- Brings a robot gripper's only cable through the housing wall and keeps it from kinking there.
- Datum: outer face of the wall, on the cable's axis; inward is negative.
- Cable: 7.5 mm round, polyurethane jacket, ending at -12.3 mm.
- Wall: 1.6 mm thick, with a 9.5 mm square hole that has 2.5 mm corners and a small chamfer outside.
- Behind the wall, two posts 11.6 mm apart reach to -5.8 mm.
- A two-part metal clamp grips from -5.8 to -10.8 mm, with a bore of 8.5 mm.
- Pull and twist on the cable must not reach the wires inside.
- The cable bends sharply soon after it leaves, as drawn at a radius of 9.5 mm on its axis from 14 mm outside the wall, and moves with the arm.
- IP40, indoors; 1,500 a year.

TPU moulded straight onto the cable makes one piece with its polyurethane jacket, so there is no gap to seal and nothing to slip. The cable lies in the parting face of a simple two-part mould.

Outside, a round boss 14 mm long stiffens the cable before its bend. It is 13 mm across at the wall, where it also covers the corners of the square hole, which reach 5.7 mm from the axis, and tapers to 9 mm at its mouth. Were it 13 mm to its end, a solid round of one material would be (13 / 7.5)^4 = 9 times as stiff there as at 7.5 mm, and the flexing would gather at its mouth; at 9 mm it is (9 / 7.5)^4 = 2 times as stiff.

The taper alone does not keep the cable from kinking. A bend of 9.5 mm radius is only 9.5 / 7.5 = 1.3 cable diameters, while a moving robot cable usually needs about ten, or 75 mm. The designer of the cable's run is therefore asked to lead it away along the arm in a bend of at least 75 mm radius. A quarter turn then takes its axis 14 + 75 = 89 mm out from the wall.

A square neck, 9.5 mm wide and 5 mm long, fills the hole and passes between the posts. Being square, it takes twist into the wall.

The tail is round, 9.3 mm across, and ends at -11.8 mm, so the clamp lies wholly on it. Closing to 8.5 mm, the clamp squeezes it by 0.4 mm all round. That takes the pull through tail and jacket together, before the wires. The tail's end is chamfered to enter easily.

The part in FreeCAD (millimetres):

```python
"""Cable boss. Along X, from the body's outer face: a square neck in the wall, and a round tail for the clamp."""

import FreeCAD as App
import Part
from FreeCAD import Vector

LEAD_IN = 0.3
CABLE_D = 7.5
BOSS_D, BOSS_MOUTH_D, BOSS_L = 13, 9, 14
BOSS_NECK, BOSS_NECK_R, BOSS_NECK_L, BOSS_TAIL_D, BOSS_TAIL_END = 9.5, 2.5, 5, 9.3, 11.8

X = Vector(1, 0, 0)

# tapered, so that the flexing doesn't gather at its mouth
boss = Part.makeCone(BOSS_D / 2, BOSS_MOUTH_D / 2, BOSS_L, Vector(0, 0, 0), X)
boss = boss.makeFillet(0.5, [e for e in boss.Edges if e.CenterOfMass.x > BOSS_L - 0.01])

neck = Part.makeBox(BOSS_NECK_L, BOSS_NECK, BOSS_NECK, Vector(-BOSS_NECK_L, -BOSS_NECK / 2, -BOSS_NECK / 2))
neck = neck.makeFillet(BOSS_NECK_R, [e for e in neck.Edges if e.BoundBox.XLength > BOSS_NECK_L / 2])

tail = Part.makeCylinder(BOSS_TAIL_D / 2, BOSS_TAIL_END, Vector(-BOSS_TAIL_END, 0, 0), X)
tail = tail.makeChamfer(LEAD_IN, [e for e in tail.Edges if e.CenterOfMass.x < -BOSS_TAIL_END + 0.01])

boss = boss.multiFuse([neck, tail]).removeSplitter()
hole = Part.makeCylinder(CABLE_D / 2, BOSS_TAIL_END + BOSS_L + 2, Vector(-BOSS_TAIL_END - 1, 0, 0), X)

result = boss.cut(hole)
Part.show(result)
```
